- Handle for a washstand drawer in a traditional painted style. Two per cabinet, 400 a year.
- It stands on a gently bowed wooden front, 103 mm high, square to the surface.
- A 4 mm wood screw comes through the front from inside and reaches 16.5 mm beyond its face, on the knob's axis.
- Pull: up to 50 N along the axis, with wet or soapy fingers.
- It may stand out at most 75 mm.
- Steam and splashes; painted.

Wet fingers need something to hook behind, so the knob is a mushroom: a 38 mm head on a 16 mm neck. The head's rim stands about 16 mm off the drawer, which is room for a fingertip. The whole knob is 29 mm long, far inside the limit.

The foot widens to 26 mm, so that it sits steadily on the slight bow and covers the screw hole.

Maple is dense enough to hold a screw and fine enough for crisp rings under paint. The grain runs along the axis, as a lathe wants it. The hollows at the neck are open curves that a round tool can reach. On the face, the boss and the dome round it end in sharp inner corners, 10 and 27 mm across, which take a pointed tool.

A 2.8 mm pilot hole, 18 mm deep, takes the 16.5 mm of screw with a little to spare. At 50 N the wood round the thread sees about 50 / (π × 4 × 16.5) = 0.24 MPa. The hole is drilled in a jig after parting off.

The model, in CadQuery:

```python
"""Drawer knob."""

import cadquery as cq

LARGE_PILOT = 2.8
KNOB_D = 38
KNOB_L = 29
KNOB_FOOT_D = 26
KNOB_PILOT_DEPTH = 18

rim, foot = KNOB_D / 2, KNOB_FOOT_D / 2

# Radius and height, from the tip of the boss to the foot.
knob = (
    cq.Workplane("XZ")
    .moveTo(0, KNOB_L)
    .radiusArc((5, 25.5), 5.5)
    .radiusArc((13.5, 22), 13)
    .lineTo(rim - 2.5, 22)
    .radiusArc((rim, 19.5), 2.5)
    .lineTo(rim, 16.5)
    .lineTo(8, 13.5)
    .lineTo(8, 5.5)
    .lineTo(foot, 4)
    .lineTo(foot, 0)
    .lineTo(0, 0)
    .close()
    .revolve(360, (0, 0, 0), (0, 1, 0))
)

# Height of each corner below the rim, and its fillet radius
for z, radius in [(16.5, 2.5), (13.5, 4), (5.5, 3), (4, 2)]:
    knob = (
        knob.edges("%CIRCLE")
        .filter(lambda e: abs(e.Center().z - z) < 0.001)
        .fillet(radius)
    )

pilot = cq.Workplane("XY").circle(LARGE_PILOT / 2).extrude(KNOB_PILOT_DEPTH)

result = knob.cut(pilot)
```
